A sheet-steel equipment housing has four cut-off corners, and each needs a wall that also holds a shut-off valve.

Your datum is the flat front face of a 45 mm wide square steel tube, with 4 mm corners, that runs out under the corner; the wall stands on it. The underside of the housing's cover lies 48 mm above. Between the ends of the neighbouring walls the opening is 59 mm wide at their outer edges and 57.3 mm at their inner ones, centred on the tube. Under the cover the walls have flanges turned inward, which narrow it to 54.9 mm at 3 mm in from the cover's edge.

The valve's G1/4 thread, 13.2 mm across, passes through 32.5 mm above the tube, on the centreline. A 20 mm hexagon bears outside and a fitting with a 17 mm hexagon is tightened against it inside, with 12 mm of thread to share. Pushing a hose coupling onto the valve presses inward with about 100 N. Dust and some condensation occur. At four per unit, 480 are needed each year.

The wall is a flat plate, laser cut from S235, and is welded to the tube at its foot. It is 54 mm wide, which leaves about 1.6 mm at each side between the walls but only 0.45 mm between their flanges, so it must be centred there before it is tacked. It is 48 mm high, so it reaches the cover.

The push on the coupling sets the thickness, because only the foot is held. 100 N at 32.5 mm bends it with 3.25 N m. Across the 37 mm flat of the tube, a 3 mm plate sees about 59 MPa. A 1.5 mm sheet would see four times as much, about 230 MPa, and would feel soft under the hand. Three millimetres still leaves the inner fitting most of its thread.

The single hole is 13.5 mm, which clears the valve's thread and leaves both hexagons a full ring to bear on.

The model, in CadQuery:

```python
"""Corner plate, drawn flat about its middle: y points up to the cover, z out of the housing, and the tube's face lies at y = -24."""

import cadquery as cq

FRAME_Z = 75  # the square tube's middle, above the plane from which all heights count
SOCKET = 45
FRAME_FRONT = FRAME_Z + SOCKET / 2
CORNER_T = 3
CORNER_W = 54
COVER_Z = 145.5
HOSE_Z = 130

BULKHEAD_HOLE = 13.5

h = COVER_Z - FRAME_FRONT

result = (
    cq.Workplane("XY")
    .rect(CORNER_W, h)
    .moveTo(0, HOSE_Z - FRAME_FRONT - h / 2)
    .circle(BULKHEAD_HOLE / 2)
    .extrude(CORNER_T)
)
```
